Each finger of a prosthetic hand hinges on one of these, and comes off the palm with it. We make 1000 a year. Datum: the finger's pivot; y to the back of the hand, z toward the fingertips.

- Palm: a seat at z = -22.5, with a pocket 7.1 × 5.1 mm, 7.7 mm deep, centred on y = -2.8. An M3 screw comes from the palm side at z = -26.8. Fingers stand 19.2 mm apart.
- Pivot: a 3 mm spindle, 12 mm long, fixed in this part. A worm wheel 4 mm thick, 9.5 mm in radius, sits still on it, held by an M2 × 12 screw at y = z = -5.3.
- The finger's two lugs turn outside x = ±3.6, out to ±5.85. It swings from 20° to 110° off z. At 20° the lugs' front faces lie at y = -3.6; at 110° a tab on the finger, 2.7 mm behind the pivot, must be stopped. At 20° the lugs, which join round a worm below the wheel, reach down to z = -17.1. Two round ears, 4.1 mm in radius, turn with them about the pivot at x = ±6.3 to ±7.3.
- A contact block, 5.3 × 3.4 mm, at y = 3.5 on the seat, with a 0.8 mm wire to each lug.

Load: 314 N on the bent finger, 4.7 N m about the pivot.

The block is milled from 7075 aluminium, since it carries the whole finger in walls of little more than a millimetre. It is 14.6 mm wide, which leaves 4.6 mm to the next one.

A tongue, 7 × 5 mm and 7.5 mm long, fits the palm's pocket and is tapped M3 right through, so one screw holds the finger. Its end is chamfered to find the pocket.

Two inner cheeks stand to x = ±3.5, with a 4.06 mm slot between them for the wheel. They hold the spindle on both sides of it, in a hole reamed 0.01 mm tight. The M2 screw crosses 7.5 mm from the pivot and stops the wheel from turning: 4.7 N m / 7.5 mm = 630 N.

The pocket beside the cheeks lets the lugs swing, and its flat wall at y = -3.6 stops them at 20°. On the palm side the block runs up into a nose whose face meets the tab at 110°. Ducts 1.1 mm deep lead the wires down to the contact block's seat.

CAD program (build123d, mm):

```python
"""Knuckle."""

from collections import namedtuple
from math import acos, cos, radians, sin, tan
from build123d import *

X, Y, Z = Vector(1, 0, 0), Vector(0, 1, 0), Vector(0, 0, 1)
SIDES = (1, -1)
TIGHT = 0.01
PLAY = 0.03
PITCH = {1.6: 0.35, 2: 0.4, 2.5: 0.45, 3: 0.5, 4: 0.7, 5: 0.8, 6: 0.5, 11: 0.5, 16: 1.5}  # M6, M11 and M16 are fine threads
DIGIT_RANGE = (20, 110)
HALF, FACE_Y, BACK_Y, BASE_Z, BEVEL = 7.3, -8.5, 5.5, -22.5, 2.5  # knuckle block
DIGIT_SCREW_Z = -26.8
TONGUE_W, TONGUE_T, TONGUE_Y, TONGUE_L, THUMB_TONGUE_L = 7, 5, -2.8, 7.5, 2.5
CHEEK_X, POCKET_X, POCKET_Y, POCKET_Z, EAR_R = 3.5, 6.05, -3.6, -18.2, 4.1
ANCHOR, ANCHOR_SEAT = (-5.3, -5.3), 5.9
SHAFT_D = 3
TAB_Y = 2.7
NOSE_END = 5.4
DUCT_X, DUCT_TOP, DUCT_DEPTH = 2.7, -8, 1.1  # the wires' way through the knuckle: inner side, top and depth
CONTACT_Y = 3.5
CONTACT_T = 3.4
WHEEL_W = 4


def spot(frame, *p):
    return (frame * Pos(*p)).position


def facing(at, direction):
    """A place whose z points that way."""
    return Plane(at, z_dir=direction).location


def outline(corners):
    """A face through corners (x, y), or (x, y, radius) where they are rounded."""
    ends = []
    for before, here, after in zip([corners[-1], *corners], corners, [*corners[1:], corners[0]]):
        p = Vector(here[:2])
        if len(here) == 2:
            ends.append([p])
            continue
        a, b = (Vector(before[:2]) - p).normalized(), (Vector(after[:2]) - p).normalized()
        half = acos(a.dot(b)) / 2
        ends.append([p + a * (here[2] / tan(half)), p + (a + b).normalized() * (here[2] / sin(half) - here[2]), p + b * (here[2] / tan(half))])
    edges = []
    for here, after in zip(ends, [*ends[1:], ends[0]]):
        edges += [Edge.make_three_point_arc(*here)] if len(here) == 3 else []
        edges += [Edge.make_line(here[-1], after[0])] if (here[-1] - after[0]).length > 1e-5 else []
    return Face(Wire(edges))


def rect(x0, x1, y0, y1, *radius):
    return outline([(x0, y0, *radius), (x1, y0, *radius), (x1, y1, *radius), (x0, y1, *radius)])


def disc(r, x=0, y=0):
    return Face(Wire.make_circle(r, Plane((x, y, 0))))


def mirrored(right):
    """The corners of a right half, followed by those of the left."""
    return [*right, *((-c[0], *c[1:]) for c in reversed(right) if c[0])]


def along_x(face, x0, x1, mode=Mode.ADD):
    extrude(Plane.YZ.offset(x0) * face, x1 - x0, dir=X, mode=mode)


def along_y(face, y0, y1, mode=Mode.ADD):
    extrude(Plane.XZ.offset(-y0) * face, y1 - y0, dir=Y, mode=mode)


def along_z(face, z0, z1, mode=Mode.ADD):
    extrude(Plane.XY.offset(z0) * face, z1 - z0, dir=Z, mode=mode)


def both_sides(face, x0, x1, mode=Mode.ADD):
    along_x(face, x0, x1, mode)
    along_x(face, -x1, -x0, mode)


CUT, KEEP = Mode.SUBTRACT, Mode.INTERSECT
Bore = namedtuple("Bore", "at way d depth kind mouth blind", defaults=("drill", 0, False))


def drill_depth(hole):
    return hole.depth + (2 * PITCH[hole.d] if hole.kind == "tap" and hole.blind else 0)


def bore(holes):
    for h in holes:
        r, core = h.d / 2, (h.d - PITCH[h.d]) / 2 if h.kind == "tap" else h.d / 2
        mouth = [(h.mouth / 2, 0), (r, h.mouth / 2 - r)] if h.mouth else [(r, 0)]
        below = [(core, h.depth), (core, drill_depth(h))] if h.kind == "tap" and h.blind else []
        end = drill_depth(h) + 0.6 * core * h.blind
        section = facing(h.at, h.way) * (Plane.XZ * outline([(0, 0), *mouth, (r, h.depth), *below, (0, end)]))
        revolve(section, Axis(h.at, h.way), mode=CUT)


def block_section():
    """Across a knuckle block: square behind, bevelled toward the palm."""
    return mirrored([(HALF - BEVEL, FACE_Y), (HALF, FACE_Y + BEVEL), (HALF, BACK_Y)])


def tongue(play=0.0):
    return rect(-TONGUE_W / 2 - play, TONGUE_W / 2 + play, TONGUE_Y - TONGUE_T / 2, TONGUE_Y + TONGUE_T / 2 + 2 * play, 1.7)


def knuckle_holes(thumb):
    fixing = Bore((0, TONGUE_Y, BASE_Z - THUMB_TONGUE_L), Z, 3, 4.3, "tap", 3.2, True) if thumb else Bore((0, TONGUE_Y + TONGUE_T / 2, DIGIT_SCREW_Z), -Y, 3, TONGUE_T, "tap", 3.3)
    return [fixing, Bore((CHEEK_X, 0, 0), -X, SHAFT_D - TIGHT, 2 * CHEEK_X, "ream", 3.4), Bore((HALF, *ANCHOR), -X, 4.3, HALF - ANCHOR_SEAT, "flat"),
            Bore((ANCHOR_SEAT, *ANCHOR), -X, 2.05, ANCHOR_SEAT - 1.5), Bore((-HALF, *ANCHOR), X, 2, HALF - 1.5, "tap", 2.3)]


def on_tab(z):
    """A place on the face of the finger's tab, with the finger shut."""
    return tuple(spot(Rot(DIGIT_RANGE[1], 0, 0), 0, TAB_Y, z))[1:]


TONGUE_EDGE, NOSE_START = 0.4, (TAB_Y * cos(radians(DIGIT_RANGE[1])) - POCKET_Y) / sin(radians(DIGIT_RANGE[1]))
thumb = False

with BuildPart() as knuckle:
    along_z(outline(block_section()), BASE_Z, 5)
    # Its nose stops the finger's tab, so that an empty fist doesn't stall on the tendon that bends the fingertip
    along_x(outline([(-9, BASE_Z), (6, BASE_Z), (6, -9.5), (-0.5, -8.4, 1.65), (-0.5, -5.1), (-2.2, -5.1), (POCKET_Y, -3.7), on_tab(NOSE_START), on_tab(NOSE_END), (-9, -8, 20)]), -HALF, HALF, KEEP)
    along_y(rect(-POCKET_X, POCKET_X, POCKET_Z, 5, 1.65), POCKET_Y, BACK_Y, CUT)
    both_sides(disc(EAR_R + 0.3), CHEEK_X, HALF, CUT)
    # Inner cheeks that carry the spindle on both sides of the wheel
    along_x(disc(3.4) + outline([(-5.5, -3.4), (0, -3.4), on_tab(1), on_tab(4)]), -CHEEK_X, CHEEK_X)
    along_y(rect(-WHEEL_W / 2 - PLAY, WHEEL_W / 2 + PLAY, -10.4, 8, 1.65), FACE_Y, BACK_Y, CUT)
    # A duct for each of the two wires, and between them the seat of the contact block
    for s in SIDES:
        along_y(rect(*sorted((s * DUCT_X, s * POCKET_X)), POCKET_Z - DUCT_DEPTH, DUCT_TOP, 1.65), POCKET_Y - DUCT_DEPTH, BACK_Y, CUT)
    along_y(rect(-DUCT_X, DUCT_X, BASE_Z, POCKET_Z) + rect(-4.4, 4.4, POCKET_Z - DUCT_DEPTH, POCKET_Z), CONTACT_Y - CONTACT_T / 2, BACK_Y, CUT)
    along_z(tongue(), BASE_Z - (THUMB_TONGUE_L if thumb else TONGUE_L), BASE_Z)
    chamfer(knuckle.faces().sort_by(Axis.Z)[0].edges(), TONGUE_EDGE)
    bore(knuckle_holes(thumb))

result = knuckle.part
```
